This is the turning blade of a hand ratchet cutter for copper and aluminium cable. Datum: its pivot and sliding plane, seen from the cover side.
- Pivot: 7.96 mm journal; under the screw's 11 mm head is a cone 8.8 mm wide and 0.25 mm high.
- It slides on a fixed blade whose hollow edge has a 29.5 mm radius about (−39, 0.5). Together they must enclose a 52 mm cable, then close clockwise.
- Two pawls work at 157° to 178°, on an 80 mm radius. Their teeth are 1.5° apart and 1.25 mm deep, with pushing faces 18° off the radius, and lie 0.15 to 6.25 mm above the plane.
- The pawls give at most 6.5 kN along the rim. Parting the copper takes 25 kN.
- Inside the housing there is room to 81 mm radius and 7.5 mm height; the cover must keep the rim from lifting.
- Outdoor use; 10,000 a year.

The pawls give 6.5 kN × 80 mm = 520 Nm, so 25 kN is available only within about 20 mm of the pivot. That shapes the edge. An outer lobe of 30 mm radius takes the whole cable, and an inner one of 22 mm radius brings the copper close to the pivot. The edge has a 30° bevel, which runs out before the throat to leave full metal beside the hub.

It is forged in 42CrMo4, milled and broached, hardened to 54 HRC, then ground on its back, bore and edge. The rim is 6.2 mm thick, to meet the pawls over their whole width. The teeth have 50° ramps for the pawls to ride over, and 0.2 mm root radii. The web is 5 mm, with three windows to save weight. A rib and a curved ridge rise to 7.2 mm; the ridge runs close under the cover, and a ramp leads it in. The hub leaves 4.5 mm of steel round the bore at the sliding face; the other end is countersunk for the screw's cone.

The part in CadQuery (millimetres):

```python
"""Moving blade."""

from math import acos, atan2, copysign, cos, degrees, radians, sin, sqrt, tan
import cadquery as cq


def polar(radius, angle):
    return cq.Vector(radius * cos(radians(angle)), radius * sin(radians(angle)))


def heading(way):
    return degrees(atan2(way.y, way.x))


UP = cq.Vector(0, 0, 1)
CENTRE = cq.Vector(0, 0, 0)

FORGE_DRAFT = 5
FORGE_STOCK = 1
BEVEL, EDGE_LAND = 30, 0.1
LEAD_IN = 1  # on the back of the blade's tip, to lead it onto the fixed blade
PIVOT_D = 8
RIM_R, TIP_ANGLE, TAIL_ANGLE, TIP_RADII, HUB_R = 80, 54, 243, (3.5, 3), 8.5
BLADE_T, WEB_T, TEETH_W = 7.2, 5, 6.2
FACET, FACET_W = 20, 10.5
RIM = [(72, 0, 0), (82, 0, 0), (82, TEETH_W, 0), (75, TEETH_W, 1), (74.2, WEB_T + 0.1, 1.5), (72.5, WEB_T - 0.1, 0)]
RIDGE_R, RIDGE_W, RIDGE_ARC, RIDGE_DRAFT, RIDGE_RAMP = 77, 3.2, (96, 139), 20, 20  # its ramp leads it under the cover
PITCH, FIRST_GAP, GAPS = 1.5, 56.6, 124
TOOTH_H, FLANK, RAMP, ROOT_R = 1.25, 18, 50, 0.2  # the pawls push on the flank and ride over the ramp
EDGE_START, EDGE_HEADING = (42.5, 57), 146.5
EDGE_ARCS = [(70, 19.5), (30, 96), (13, -48), (22, 71)]  # radius, turn
THROAT_ARCS = [(16, 65), (9, 80), (HUB_R, -160)]
BEVEL_ARCS, FACET_ARCS = [*EDGE_ARCS, (16, 8), (7.5, 90)], [*EDGE_ARCS, (8, 125)]  # they run out: the throat carries the hub, and shears with a square edge
BACK = [(-33, -64, 10), (-30, -35.5, 38), (HUB_R, -12.5, 19)]
RIB_DRAFT, BACK_CHAMFER, WINDOW_ROUND = 60, 1, 0.8
RIB = [(-50, -90, 0), (-45.5, -26, 44), (-20.5, -11.5, 8), (-20.5, 30, 0), (30, 30, 0), (30, -90, 0)]
WINDOWS = [
    [(-33.5, 61, 2.6), (-48, 51, 55), (-57, 37.5, 3.5), (-45.5, 31.5, 5), (-41, 44, 25), (-30.5, 56, 2.6)],
    [(-64, 24.5, 4), (-68.5, 10, 60), (-67, -8.5, 5), (-46, -2, 6), (-48.5, 11, 30), (-49, 23.5, 6)],
    [(-65.5, -24.5, 6), (-58, -40, 45), (-43, -54, 4.5), (-36.5, -35, 35), (-26.5, -22.5, 8), (-39.5, -9, 7)],
]
SINK_D = 9.2

TIP_EDGE = (cq.Vector(*EDGE_START), polar(RIM_R + FORGE_STOCK, TIP_ANGLE))


def bend(centre, radius, start, end):
    """An arc from one angle to another."""
    return cq.Edge.makeThreePointArc(*[centre + polar(radius, a) for a in (start, (start + end) / 2, end)])


def rounded(corners, closed=True):
    """Lines and arcs along corners (x, y, radius)."""
    points = [cq.Vector(x, y) for x, y, _ in corners]
    edges, ends = [], []
    for before, point, after, corner in zip(points[-1:] + points, points, points[1:] + points[:1], corners):
        radius = corner[2]
        start = stop = point
        if radius:
            a, b = (before - point).normalized(), (after - point).normalized()
            half = a.getAngle(b) / 2
            start, stop = point + a * (radius / tan(half)), point + b * (radius / tan(half))
            middle = point + (a + b).normalized() * (radius / sin(half) - radius)
        if ends:
            edges.append(cq.Edge.makeLine(ends[-1], start))
        if radius:
            edges.append(cq.Edge.makeThreePointArc(start, middle, stop))
        ends += [start, stop]
    if closed:
        edges.append(cq.Edge.makeLine(ends[-1], ends[0]))
    return edges


def outline(corners):
    """A closed profile from corners (x, y, radius)."""
    return cq.Workplane("XY").add(cq.Wire.assembleEdges(rounded(corners))).toPending()


def inset(edges, distance):
    """A closed run of lines and arcs, moved to its left."""
    points = []
    for before, after in zip(edges[-1:] + edges, edges):
        a, b = before.tangentAt(1), after.tangentAt(0)
        points.append(after.startPoint() + UP.cross(a + b) * (distance / (1 + a.dot(b))))
    moved = []
    for edge, start, end in zip(edges, points, points[1:] + points[:1]):
        if edge.geomType() == "CIRCLE":
            middle = edge.positionAt(0.5) + UP.cross(edge.tangentAt(0.5)) * distance
            moved.append(cq.Edge.makeThreePointArc(start, middle, end))
        else:
            moved.append(cq.Edge.makeLine(start, end))
    return moved


def drafted(edges, z, height, angle):
    """A counterclockwise run of edges extruded up or down from z, narrowing as it goes."""
    foot = cq.Wire.assembleEdges(edges).translate(cq.Vector(0, 0, z))
    end = cq.Wire.assembleEdges(inset(edges, abs(height) * tan(radians(angle)))).translate(cq.Vector(0, 0, z + height))
    return cq.Workplane(obj=cq.Solid.makeLoft([foot, end], True))


def toothed(first, count):
    """Corners along the rim's teeth, from the gap at that angle on; the steep flanks face the pawls."""
    before, after = (degrees(TOOTH_H * tan(radians(a)) / RIM_R) for a in (FLANK, RAMP))
    gap = [(RIM_R, -before, 0), (RIM_R - TOOTH_H, 0, ROOT_R), (RIM_R, after, 0)]
    return [(*polar(r, first + k * PITCH + a).toTuple()[:2], round_) for k in range(count) for r, a, round_ in gap]


def cutting_edge(arcs):
    """The arcs from the tip on: centre, radius, and the angles they run between."""
    bends, point, way = [], cq.Vector(*EDGE_START), EDGE_HEADING
    for radius, turn in arcs:
        side = copysign(90, turn)
        centre = point + polar(radius, way + side)
        bends.append((centre, radius, way - side, way - side + turn))
        way += turn
        point = centre + polar(radius, way - side)
    return bends


def bevel(arcs, angle, foot, reach):
    """What a bevel takes off along the moving blade's edge."""
    slope = tan(radians(angle))
    path = cq.Wire.assembleEdges([bend(*arc) for arc in cutting_edge(arcs)])
    return (
        cq.Workplane(cq.Plane(cq.Vector(*EDGE_START), polar(1, EDGE_HEADING - 90), polar(-1, EDGE_HEADING)))
        .polyline([(-2, foot - 2 * slope), (reach, foot + reach * slope), (reach, 10), (-2, 10)])
        .close()
        .sweep(path, transition="transformed")
    )


def back_chamfer(edges):
    """What the chamfer takes off along the back, with the metal on its left."""
    cut = cq.Workplane("XY")
    for edge in edges:
        way = edge.tangentAt(0)
        left = UP.cross(way)
        profile = (
            cq.Workplane(cq.Plane(edge.startPoint(), left, way))
            .polyline([(-0.5, BLADE_T - BACK_CHAMFER - 1), (BACK_CHAMFER + 2.5, BLADE_T + 2), (-0.5, BLADE_T + 2)])
            .close()
        )
        if edge.geomType() == "CIRCLE":
            radius = copysign(edge.radius(), left.dot(edge.endPoint() - edge.startPoint()))
            turn = degrees(edge.Length() / edge.radius())
            cut = cut.union(profile.revolve(turn, (radius, 0, 0), (radius, radius, 0)))
        else:
            cut = cut.union(profile.extrude(edge.Length()))
    return cut


def lead_in(a, b):
    """What a chamfer takes off the underside of an edge from a to b, with the metal on its left."""
    slope, way = tan(radians(BEVEL)), (b - a).normalized()
    return (
        cq.Workplane(cq.Plane(a - way * 4, UP.cross(way), way))
        .polyline([(-1, -slope), (LEAD_IN / slope + 1, -slope), (-1, LEAD_IN + slope)])
        .close()
        .extrude((b - a).Length + 8)
    )


def tip_round(centre, reach, radius):
    """Middle of a round that touches the tip's edge, at that reach from a centre."""
    start, end = TIP_EDGE
    way = (end - start).normalized()
    base = start + UP.cross(way) * radius - centre
    along = base.dot(way)
    return centre + base + way * (sqrt(reach**2 - base.dot(base) + along**2) - along)


def moving_forging():
    """The moving blade as forged, above the parting at its flat back, with its top ground."""
    top = BLADE_T + FORGE_STOCK
    rim_r = RIM_R + FORGE_STOCK

    # plan, counterclockwise from the tail
    (centre, radius, _, end), *others, (hub, _, hub_start, _) = cutting_edge(EDGE_ARCS + THROAT_ARCS)
    heel_r, toe_r = TIP_RADII
    heel = tip_round(centre, radius + heel_r, heel_r)
    toe = tip_round(CENTRE, rim_r - toe_r, toe_r)
    first = heading(heel - centre)
    across = heading(TIP_EDGE[1] - TIP_EDGE[0]) - 90

    # the back touches the hub
    corner = cq.Vector(*BACK[-1][:2]) - hub
    hub_end = 360 + heading(corner) + degrees(acos(HUB_R / corner.Length))
    arcs = [(centre, radius, first, end), *others, (hub, HUB_R, hub_start, hub_end)]
    edge = [bend(c, r, b, a) for c, r, a, b in reversed(arcs)]
    tail, touch = polar(rim_r, TAIL_ANGLE), edge[0].startPoint()
    back = rounded([(tail.x, tail.y, 0), *BACK, (touch.x, touch.y, 0)], closed=False)

    heel_round = bend(heel, heel_r, first + 180, across + 360)
    toe_round = bend(toe, toe_r, across, heading(toe))
    tip = [heel_round, cq.Edge.makeLine(heel_round.endPoint(), toe_round.startPoint()), toe_round]
    full = drafted([*back, *edge, *tip, bend(CENTRE, rim_r, heading(toe), TAIL_ANGLE)], 0, BLADE_T, FORGE_DRAFT)

    web = cq.Workplane("XY").box(200, 200, WEB_T, centered=(True, True, False))
    web = web.cut(bevel(FACET_ARCS, FACET, WEB_T - FACET_W * tan(radians(FACET)), FACET_W + 1))

    rim = outline(RIM).revolve(360, (0, 0, 0), (0, 1, 0)).rotate((0, 0, 0), (1, 0, 0), 90)

    a, b = RIDGE_ARC[0], sum(RIDGE_ARC)
    crest = polar(RIDGE_R, a)
    slot = [
        bend(CENTRE, RIDGE_R + RIDGE_W / 2, a, b),
        bend(polar(RIDGE_R, b), RIDGE_W / 2, b, b + 180),
        bend(CENTRE, RIDGE_R - RIDGE_W / 2, b, a),
        bend(crest, RIDGE_W / 2, a + 180, a + 360),
    ]
    ramp = cq.Plane(crest + UP * TEETH_W, polar(1, a), UP - polar(1, a + 90) * tan(radians(RIDGE_RAMP)))
    ridge = drafted(slot, TEETH_W, top - TEETH_W, RIDGE_DRAFT).cut(cq.Workplane(ramp).rect(20, 20).extrude(5))

    rib = drafted(rounded(RIB[::-1]), 0, top, RIB_DRAFT)
    blade = full.intersect(web.union(rim).union(ridge).union(rib))
    blade = blade.cut(back_chamfer([*back, edge[0]]))

    for window in WINDOWS:
        blade = blade.cut(drafted(rounded(window), WEB_T, -WEB_T, FORGE_DRAFT))
    flats = [f for f in blade.faces("|Z").vals() if abs(f.Center().z - WEB_T) < 0.01]
    web_face = max(flats, key=lambda f: f.Area())
    return blade.newObject([e for wire in web_face.innerWires() for e in wire.Edges()]).fillet(WINDOW_ROUND)


def tooth_broach():
    """Corners of the broach that cuts the rim."""
    outer = [(*polar(RIM_R + 12, a).toTuple()[:2], 0) for a in range(TAIL_ANGLE + 3, 45, -15)]
    first, last = ((*polar(RIM_R, a).toTuple()[:2], 0) for a in (TIP_ANGLE - 3, TAIL_ANGLE + 3))
    return [first, *toothed(FIRST_GAP, GAPS), last, *outer]


blade = (
    moving_forging()
    .cut(bevel(BEVEL_ARCS, BEVEL, EDGE_LAND, 12.5))
    .cut(lead_in(*TIP_EDGE))
    .cut(outline(tooth_broach()).extrude(BLADE_T))
    .copyWorkplane(cq.Workplane("XY", origin=(0, 0, BLADE_T)))
    .pushPoints([(0, 0)])
    .cskHole(PIVOT_D, SINK_D, 180 - 2 * BEVEL)
)

result = blade
```
